Half of a toy robot's drive housing; 200,000 a year. Positions are (back, up) in mm from the floor under the body's seam; x is left of the mid-plane.

- Other half: meets at x = −2.4.
- Wheel axle, 2 mm: (4.2, 7). Its gear ends at x = 6.1; the wheel's hub starts at 10.
- Gear shaft, 1 mm: (0.5, 11.56), to x = 9.3.
- Idler pin, 1.2 mm with 0.9 mm tail, 1.0 mm over its knurl: (5.83, 13.27).
- Swing arm on the gear shaft, x = 6.4 to 7.75: round end, 1.6 mm radius, 4.35 mm out, where it carries a 5.8 mm gear. It must stop at 75.7° and 232°, from backward through upward.
- Motor, 6 × 12 mm, upright: x = −2.4, 7.3 ahead, from 16.1 up. The worm on its shaft, 4.2 mm across, reaches down to 9.3.
- Roller pin, 1.5 × 10 mm: (−12, 3.5). Its roller is 7 mm across and 5.6 mm wide at the hub.
- Body: oval hole 5 × 3.8 mm at (0, 21.7), x = 13.7 to 14.9; a 1.7 mm screw enters there.
- Slide switch in the body's back, 8.5 × 3.7 mm: inner face centred on (8.2, 21.3), x = 0. The housing backs it when it is pushed.
- Speaker's seat, 17.1 mm across: centred at x = 0, 35.8 up; it begins 10.6 ahead and runs forward.
- Wheel torque to 10 mN m; falls from 850 mm.

Every shaft but the motor's runs left to right, so their holes can be formed by pins of one injection mould that opens along x. Their centres then stay true to each other. ABS is stiff and accurate enough for plain bearings at wheel speed.

The axle runs in a 2.06 mm hole through a boss 3.6 mm long. The gear shaft is a push fit in a blind 1.02 mm hole. The idler's pin is pressed into 0.9 mm.

Two ribs stop the swing arm. One grows from the idler's boss and one from the axle's, and each ends 1.6 mm short of the arm's pin centre, so it sets the distance between the two gears that mesh there.

Half of the motor lies in this half, gripped by two crush ribs bored to 5.91 mm. Two pins, 3.6 mm long, line up the halves, and three screw bosses close them. An oval post reaches through the body's hole and takes the screw in its end. Walls are about 1.1 mm.

CAD program (build123d, mm):

```python
"""Gearbox left."""

import math
from build123d import *

WALL = 1.2
LEFT = 1
PILOT_D, PILOT_DEPTH, CLEAR_D, BOSS_D = 1.35, 5.6, 1.9, 3.6
LEAD_IN = 0.3
PIN_D = 1.6
HIP_HALF = 14.9
BACK_Y = 12.9
POST_Z = 21.7
POST = (4.8, 3.6)


def corner(a, b, opposite):
    """The angle between two sides of a triangle."""
    return math.degrees(math.acos((a * a + b * b - opposite * opposite) / (2 * a * b)))


WORM_MODULE = 0.3
WORM_WHEEL_TEETH = 40
RUN = 0.06
END_PLAY = 0.15
MESH, IDLER_MESH, SWING_R, SWING_MESH, IDLER_R = 5.87, 6.48, 4.35, 4.94, 5.6  # cluster and idler to axle, cluster to swing pinion, that to idler, cluster to idler
WORM_D = 3.6
WHEEL_D = 14
AXLE, CLUSTER_Y = (4.2, WHEEL_D / 2), 0.5
CLUSTER = (CLUSTER_Y, AXLE[1] + math.sqrt(MESH**2 - (AXLE[0] - CLUSTER_Y) ** 2))
TO_AXLE = math.degrees(math.atan2(AXLE[1] - CLUSTER[1], AXLE[0] - CLUSTER[0]))
TO_IDLER = TO_AXLE + corner(IDLER_R, MESH, IDLER_MESH)
SWING_AHEAD = TO_IDLER + corner(IDLER_R, SWING_R, SWING_MESH)
SWING_SPIN = 360 + TO_AXLE - corner(SWING_R, MESH, IDLER_MESH)
SEAM_X = -2.4  # of the gearbox; motor and worm lie in it, to the right of the swing pinion's way
MOTOR_D = 6
MOTOR_L = 12
MOTOR_Y = CLUSTER[0] - (WORM_MODULE * WORM_WHEEL_TEETH + WORM_D) / 2
MOTOR_Z = 16.1
MOTOR_RIBS, MOTOR_RIB_W, MOTOR_GRIP, CRADLE_D, CRADLE_WALL = (3, 9), 0.8, 0.09, 6.1, 0.95  # crush ribs, from the motor's face
CRADLE_NOTCH = (-7.8, 26.9)  # its upper front corner makes room for the speaker
SHAFT_D = 1
SHAFT_L = 18
SHAFT_END_X = 9.3
SHAFT_PLAY = 0.02
GEAR_X = 3.9
GEAR_W = 2
COLLAR_L = 0.2
BEARING_X, BEARING_END_X, BEARING_WALL = GEAR_X + GEAR_W + COLLAR_L + END_PLAY, 9.85, 1
AXLE_D = 2
PINION_X, PINION_L, PINION_CUP = 1.2, 4.7, (2.2, 0.8)
DRAG_SPRING = {"wire": 0.15, "outer": 1.7, "active_coils": 3, "free_length": 2.5, "fitted_length": 1.6}  # 0.36 N
GEAR_PIN_D = 1.2
GEAR_PIN_TAIL = (0.9, 1.7)
GEAR_PIN_L = DRAG_SPRING["fitted_length"] + PINION_L - PINION_CUP[1]  # from its head to the shoulder that stops the press
IDLER_HEAD_X = PINION_X + PINION_CUP[1] - END_PLAY
ROLLER = (-12, 3.5)
ROLLER_PIN_D = 1.5
ROLLER_PIN_L = 10
CASE_X, CASE_ROOM_X, CASE_WALL, FOOT_X, FORK_X = 9, 7.9, 1.1, 10.3, 2.95
SWING_PLATE_X = 6.4
SWING_END_R = 1.6
SWING_STOP_W = 1.2
CASE_FLOOR, FLOOR_T, CASE_REAR, SWEEP_R = 1.3, 1, 10.3, 7.8  # the belly is flat, and about as high as the feet
HEEL = (12.2, CASE_FLOOR + 2.15)  # a screw's boss catches the robot when it rocks back; it lands when the roller is 2.8 off the floor
FOOT = [(-15.7, 1.4), (-6.5, 1.4), (-6.5, 8.6), (-15.7, 8.6)]
FOOT_ROOM = [(-14.5, 2.6), (-8.1, 2.6), (-8.1, 7.4), (-14.5, 7.4)]
CASE_SCREWS, CASE_PINS, CASE_PIN_L = [(-12.9, 10.4), (-12.9, 19.6), HEEL], [(-5.7, 3.5), (0, POST_Z)], 3.6  # the pins meet before any shaft does
LUG_T, CASE_BOSS_L, CASE_BOSS_D, CASE_WEB = 1.6, 6.4, 4.3, 1.2
SWITCH = (8.5, 3.7, 3.5)
SWITCH_Z = 21.3
SWITCH_Y = BACK_Y - WALL - SWITCH[2]


def peg(d, start, end, taper=0.5):
    """A round peg or core pin, d across at start, that widens by taper toward end."""
    way = Vector(end) - Vector(start)
    plane = Plane(start, z_dir=way)
    return Solid.make_cone(d / 2, d / 2 + way.length * math.tan(math.radians(taper)), way.length, plane) if taper else Solid.make_cylinder(d / 2, way.length, plane)


def pegs_x(places, d, start, end, taper=0.5):
    return [peg(d, (start, y, z), (end, y, z), taper) for y, z in places]


def mouths_x(places, d, at, way):
    """The lead-ins of holes that open at x = at and run toward way."""
    return [Solid.make_cone(d / 2 + LEAD_IN + 0.1, d / 2 - 0.1, LEAD_IN + 0.2, Plane((at - 0.1 * way, y, z), z_dir=(way, 0, 0))) for y, z in places]


def slab_x(points, start, end, taper=0.6, r=0.0):
    """A profile (y, z) drawn out along x, narrowing by taper."""
    with BuildPart() as slab:
        with BuildSketch(Plane.YZ.offset(start)) as profile:
            Polygon(*points, align=None)
            if r:
                fillet(profile.vertices(), r)
        extrude(amount=abs(end - start), dir=(end - start, 0, 0), taper=taper)
    return slab.part


def around(centre, r, angle):
    return centre[0] + r * math.cos(math.radians(angle)), centre[1] + r * math.sin(math.radians(angle))


def oval_post(grow, start, end, taper):
    w, h = (size / 2 + grow for size in POST)
    return slab_x([(-w, POST_Z - h), (w, POST_Z - h), (w, POST_Z + h), (-w, POST_Z + h)], start, end, taper, h - 0.1)


IDLER, SWING_PIN, SPIN_PIN = (around(CLUSTER, r, angle) for r, angle in ((IDLER_R, TO_IDLER), (SWING_R, SWING_AHEAD), (SWING_R, SWING_SPIN)))
MOTOR_TOP = MOTOR_Z + MOTOR_L + 0.1


def bearing(a, b):
    return math.degrees(math.atan2(b[1] - a[1], b[0] - a[0]))


def case_top(grow):
    """From the rear wall over the swing pinion's way to the worm's front."""
    arch = [around(CLUSTER, SWEEP_R + grow, angle) for angle in (62, 85, 108, 131)]
    return [(CASE_REAR - CASE_WALL + grow, 15 + grow / 2), *arch, (MOTOR_Y + 0.6 - grow / 2, MOTOR_Z - CASE_WALL + grow), (MOTOR_Y - 2.6 - grow, MOTOR_Z - CASE_WALL + grow)]


CASE = [(MOTOR_Y - 2.6 - CASE_WALL, 7), (-8.2, 7), (-8.2, CASE_FLOOR), (CASE_REAR, CASE_FLOOR), *case_top(CASE_WALL)]
CASE_ROOM = [(MOTOR_Y - 2.6, 8.9), (-6.9, 8.9), (-6.9, CASE_FLOOR + FLOOR_T), (CASE_REAR - CASE_WALL, CASE_FLOOR + FLOOR_T), *case_top(0)]  # the ledge under the worm keeps it from walking off its shaft


def upright(d, low, high):
    return peg(d, (SEAM_X, MOTOR_Y, low), (SEAM_X, MOTOR_Y, high), 0)


def swing_stop(gear, pin, distance):
    """A rib from a gear's boss that meets the swing arm's end, and so sets the centres of that mesh."""
    way = bearing(gear, pin)
    tip = around(gear, distance - SWING_END_R, way)
    return slab_x([around(place, SWING_STOP_W / 2, way + turn) for place, turn in ((gear, -90), (tip, -90), (tip, 90), (gear, 90))], SWING_PLATE_X, CASE_X, -0.5)


def gearbox_rooms(side):
    """What the core forms in one half: the gear room round its bosses, the foot's hollow, the roller's gap and the motor's cradle."""
    with BuildPart() as gears:
        add(slab_x(CASE_ROOM, SEAM_X, side * CASE_ROOM_X, r=0.3))
        add(pegs_x(CASE_PINS[:1], BOSS_D, SEAM_X, side * CASE_X), mode=Mode.SUBTRACT)
        add(pegs_x([AXLE], AXLE_D + 2 * BEARING_WALL, side * BEARING_X, side * CASE_X), mode=Mode.SUBTRACT)
        if side == LEFT:
            add(pegs_x([IDLER], GEAR_PIN_D + 2 * BEARING_WALL, PINION_X + PINION_L + END_PLAY, CASE_X), mode=Mode.SUBTRACT)
            add([swing_stop(IDLER, SWING_PIN, SWING_MESH), swing_stop(AXLE, SPIN_PIN, IDLER_MESH)], mode=Mode.SUBTRACT)
        else:
            add(pegs_x([CLUSTER], SHAFT_D + 2 * BEARING_WALL, -BEARING_X, -CASE_X), mode=Mode.SUBTRACT)
    with BuildPart() as foot:
        add(slab_x(FOOT_ROOM, SEAM_X, side * (FOOT_X - WALL), r=0.3))
        add(pegs_x([ROLLER], 3.8, side * FORK_X, side * FOOT_X), mode=Mode.SUBTRACT)
    (y0, z0), _, (y1, z1), _ = FOOT_ROOM
    gap = slab_x([(y0 - 2, z0 - 2), (y1, z0 - 2), (y1, z1), (y0 - 2, z1)], SEAM_X, side * FORK_X)
    with BuildPart() as cradle:
        add(upright(CRADLE_D, MOTOR_Z, MOTOR_TOP))
        add([upright(CRADLE_D + 1, MOTOR_Z + z, MOTOR_Z + z + MOTOR_RIB_W) for z in MOTOR_RIBS], mode=Mode.SUBTRACT)
        add(upright(MOTOR_D - MOTOR_GRIP, MOTOR_Z + 1, MOTOR_TOP - 1))
    y, z = CRADLE_NOTCH
    notch = slab_x([(y - 5, z), (y, z), (y, z + 4), (y - 5, z + 4)], SEAM_X, SEAM_X + side * MOTOR_D, 0)
    throat = slab_x([(MOTOR_Y + 0.6, MOTOR_Z - 2), (MOTOR_Y + 4, MOTOR_Z - 2), (MOTOR_Y + 4, MOTOR_Z + 1.2), (MOTOR_Y + 0.6, MOTOR_Z + 1.2)], SEAM_X, SEAM_X + side * (MOTOR_D / 2 - 0.2))
    return [gears.part, foot.part, gap, throat, cradle.part, notch, upright(MOTOR_D - 1.3, MOTOR_Z - 1.5, MOTOR_TOP + 2)]


def gearbox_holes(side):
    """The holes that the core's pins form, with their lead-ins."""
    holes = pegs_x([AXLE], AXLE_D + RUN, 0, side * (BEARING_END_X + 0.5), 0)
    holes += pegs_x([ROLLER], ROLLER_PIN_D + RUN, 0, side * (ROLLER_PIN_L / 2 + END_PLAY), 0) + mouths_x([ROLLER], ROLLER_PIN_D + RUN, side * FORK_X, side)
    if side == LEFT:
        holes += pegs_x([CLUSTER], SHAFT_D + SHAFT_PLAY, 0, SHAFT_END_X, 0) + mouths_x([CLUSTER], SHAFT_D - 0.3, CASE_ROOM_X, side)
        holes += pegs_x([IDLER], GEAR_PIN_D + RUN, 0, IDLER_HEAD_X + GEAR_PIN_L, 0) + pegs_x([IDLER], GEAR_PIN_TAIL[0], 0, CASE_X + 0.5, 0)
        return holes + pegs_x(CASE_SCREWS, PILOT_D - 0.05, SEAM_X + PILOT_DEPTH, SEAM_X - 0.1, 0.55)
    holes += pegs_x([CLUSTER], SHAFT_D + SHAFT_PLAY, 0, SHAFT_END_X - SHAFT_L - END_PLAY, 0) + mouths_x([CLUSTER], SHAFT_D, -BEARING_X, side)
    holes += pegs_x(CASE_PINS, PIN_D + 0.06, SEAM_X - CASE_PIN_L - 1, SEAM_X + 0.1) + mouths_x(CASE_PINS, PIN_D, SEAM_X, side)
    return holes + pegs_x(CASE_SCREWS, CLEAR_D, SEAM_X + 0.1, SEAM_X - LUG_T - 0.1, 0)


def outer_holes(side):
    """Those that the cavity forms: the screw's pilot in the post's end, the axle's lead-in, and the coring behind the lower pin."""
    holes = pegs_x([(0, POST_Z)], PILOT_D - 0.05, side * (HIP_HALF - PILOT_DEPTH), side * (HIP_HALF + 0.1), 0.55) + mouths_x([AXLE], AXLE_D - 0.2, side * BEARING_END_X, -side)
    return holes + (pegs_x(CASE_PINS[:1], PIN_D, SEAM_X + WALL, FOOT_X + 0.5) if side == LEFT else [])


side = LEFT

boss_end, shelf = SEAM_X + (CASE_BOSS_L if side == LEFT else -LUG_T), SWITCH_Z - SWITCH[1] / 2 + 0.3
with BuildPart() as half:
    add(slab_x(CASE, SEAM_X, side * CASE_X, r=0.5))
    add(slab_x(FOOT, SEAM_X, side * FOOT_X, r=0.5))
    add(upright(CRADLE_D + 2 * CRADLE_WALL, MOTOR_Z - 0.5, MOTOR_TOP + CRADLE_WALL))
    add(pegs_x([AXLE], AXLE_D + 2 * BEARING_WALL, side * BEARING_END_X, side * CASE_ROOM_X) + pegs_x([CLUSTER], SHAFT_D + 2 * BEARING_WALL, side * BEARING_END_X, side * CASE_ROOM_X))
    add(oval_post(0.14, SEAM_X, side * HIP_HALF, 0.5))
    add(slab_x([(1, shelf), (SWITCH_Y - 0.1, shelf), (SWITCH_Y - 0.1, shelf + 1), (1, shelf + 1)], SEAM_X, side * SWITCH[0] / 2))  # it takes a push on the switch
    add(pegs_x(CASE_SCREWS, CASE_BOSS_D - 0.1, boss_end, SEAM_X))
    for (y, z), wall, low in zip(CASE_SCREWS, (MOTOR_Y - 3, MOTOR_Y - 2, CASE_REAR - 0.5), (2 * CASE_WEB, CASE_WEB, CASE_WEB)):  # webs from the screws' bosses; the first reaches the foot
        add(slab_x([(y, z - low), (wall, z - low), (wall, z + CASE_WEB), (y, z + CASE_WEB)], SEAM_X, boss_end))
    split(bisect_by=Plane.YZ.offset(SEAM_X), keep=Keep.TOP if side == LEFT else Keep.BOTTOM)
    for room in gearbox_rooms(side):
        add(room, mode=Mode.SUBTRACT)
    for hole in gearbox_holes(side) + outer_holes(side):
        add(hole, mode=Mode.SUBTRACT)
    if side == LEFT:
        for y, z in CASE_PINS:
            with BuildSketch(Plane.XY.offset(z)):
                tip, r = SEAM_X - CASE_PIN_L, PIN_D / 2
                Polygon((tip, y), (SEAM_X, y), (SEAM_X, y + r), (tip + LEAD_IN, y + r - 0.04), (tip, y + r - LEAD_IN), align=None)
            revolve(axis=Axis((0, y, z), (1, 0, 0)))

result = half.part
```
